A toy quadcopter carries its cell in the belly, behind a door that children must not be able to open by hand. Datum: centre of the belly's underside, z up, nose toward -y, in mm.

- Belly floor 1.2 thick. Opening: 25.8 x 44.8, widened to 28.2 over a length of 38.6; a rear pocket 16.4 wide to y 29.4; a front notch 7.4 wide to y -25.5.
- The cell, 25 x 44 x 8.5 and 17 g, rests on the door under compressed foam. A 0.85 m fall gives it 0.14 J.
- A plug pair, 11.2 x 5.8 x 4.2, lies across at y 26.4 and must not press on the cell's end at y 22.
- Frame walls beside the cell come down to z 3.9.
- Captive M2 nut at (0, 32.7), above a recess 4.4 across and 0.7 deep.
- No small loose parts when open. 200,000 a year.

One screw is enough if the other end hooks in. A tab 7 mm wide reaches nearly 3 mm over the belly's floor at the nose, with 0.15 mm of play, and the door swings shut on it. At the tail a 2.2 mm hole takes an M2 screw; a clip on its shank fits the belly's recess and cannot pass back through the hole, so the screw stays with the door.

The plate is 1.2 mm of moulded ABS and laps the main opening's straight edges by 0.7 mm, and by less near the corners. Foam and cell push on its middle, so two ribs, 3.5 mm high and 38 mm long, stiffen it beside the cell. They stop 0.4 mm under the frame's walls.

A fence 4.2 mm high stands between cell and plug pair, 0.1 mm from the cell's end. Two low cradles keep the pair from sliding sideways. Ribs and fence are drafted along the draw.

The part in build123d (millimetres):

```python
"""Battery door. The belly's underside, z = 0 in the brief, lies here at z = BELLY_Z = 24.7; x and y are the brief's."""

from functools import cache
from build123d import *

WALL = 1.0
DRAFT = 1.0
DEEP_DRAFT = 0.6
PLAY = 0.1
CATCH_GAP = 0.15  # under catches and stops
BELLY_Z = 24.7
FLOOR_T = 1.2
CELL_W = 25.0
CELL_L = 44.0
BAY_PLAY = 0.4
BAY_W, BAY_L = CELL_W + 2 * BAY_PLAY, CELL_L + 2 * BAY_PLAY
POCKET_W, POCKET_END, TAB_END, TAB_W, TAB_L, DOOR_T, DOOR_SCREW_Y = 16.4, 29.4, -25.5, 7.0, 3.0, 1.2, 32.7
DOOR_LAP, DOOR_RIB_END, DOOR_RIB_H, CRADLE_H, FENCE_Y = 0.7, 19.0, 3.5, 1.3, CELL_L / 2 + PLAY
RIB_WAY_W = BAY_W + 2 * (WALL + 2 * PLAY)
DOOR_HOLE_D = 2.2
INLET_T = 4.2
INLET_L = 7.0
PLUG_L = 4.2
INLET_END = (INLET_L + PLUG_L) / 2


def level(z):
    return Plane.XY.offset(z)


def drafted(plan, start, end, draft=DRAFT):
    """A plan drawn up or down from one height to another, narrowing by the draft."""
    with BuildPart() as prism:
        with BuildSketch(level(start)) as sketch:
            add(plan)
        extrude(sketch.sketch, abs(end - start), dir=(0, 0, 1 if end > start else -1), taper=draft)
    return prism.part


def rectangle(x0, x1, y0, y1, r=0.0):
    with BuildSketch() as plan:
        with Locations(((x0 + x1) / 2, (y0 + y1) / 2)):
            RectangleRounded(abs(x1 - x0), abs(y1 - y0), r) if r else Rectangle(abs(x1 - x0), abs(y1 - y0))
    return plan.face()


def turned(*points):
    """A polygon of (radius, height) revolved about z."""
    with BuildPart() as round_:
        with BuildSketch(Plane.XZ) as half:
            Polygon(*points, align=None)
        revolve(half.sketch, Axis.Z)
    return round_.part


@cache
def make_door():
    """Battery door: it swings on its tab, which hooks over the belly's floor, and one captive screw shuts it."""
    lip = BELLY_Z + FLOOR_T + CATCH_GAP
    with BuildPart() as door:
        with BuildSketch(level(BELLY_Z - DOOR_T)):
            RectangleRounded(RIB_WAY_W + 2 * DOOR_LAP, BAY_L + 2 * DOOR_LAP, 4.5)
            add(rectangle(-POCKET_W / 2 - DOOR_LAP, POCKET_W / 2 + DOOR_LAP, 0, POCKET_END + DOOR_LAP, 3.7))
            add(rectangle(-4, 4, 0, DOOR_SCREW_Y + 3, 3))
            add(rectangle(-TAB_W / 2 - 1, TAB_W / 2 + 1, TAB_END + 0.15, 0, 0.8))
        extrude(amount=DOOR_T)
        chamfer(door.edges().group_by(Axis.Z)[0], 0.25)
        with BuildSketch(Plane.YZ):
            front, back = TAB_END + 0.15, TAB_END + 1.25
            Polygon((front, BELLY_Z), (back, BELLY_Z), (back, lip + DOOR_T), (front - TAB_L, lip + DOOR_T), (front - TAB_L, lip + 0.25), (front - TAB_L + 0.5, lip), (front, lip), align=None)
        extrude(amount=TAB_W / 2, both=True)
        # ribs beside the cell keep the door from bowing; two more cradle the plug and its socket, and a fence keeps those off the cell
        with BuildPart(mode=Mode.PRIVATE) as rib:
            add(drafted(rectangle(BAY_W / 2 + WALL - DOOR_T, BAY_W / 2 + WALL, -DOOR_RIB_END, DOOR_RIB_END), BELLY_Z, BELLY_Z + DOOR_RIB_H, DEEP_DRAFT))
            chamfer(rib.edges().group_by(Axis.Z)[-1].sort_by(SortBy.LENGTH)[:2], 4.5, 2.2, reference=rib.faces().sort_by(Axis.Z)[-1])
        cradle = drafted(rectangle(INLET_END + 0.4, INLET_END + 0.4 + DOOR_T, FENCE_Y + DOOR_T / 2, POCKET_END - 0.8), BELLY_Z, BELLY_Z + CRADLE_H)
        add(drafted(rectangle(0.4 - POCKET_W / 2, POCKET_W / 2 - 0.4, FENCE_Y, FENCE_Y + DOOR_T), BELLY_Z, BELLY_Z + INLET_T, DEEP_DRAFT))
        for part in (rib.part, cradle):
            add([part, part.mirror(Plane.YZ)])
        r = DOOR_HOLE_D / 2
        with Locations((0, DOOR_SCREW_Y)):
            add(turned((0, BELLY_Z - DOOR_T), (r + 0.2, BELLY_Z - DOOR_T), (r, BELLY_Z - DOOR_T + 0.2), (r, BELLY_Z), (0, BELLY_Z)), mode=Mode.SUBTRACT)
    return door.part


result = make_door()
```
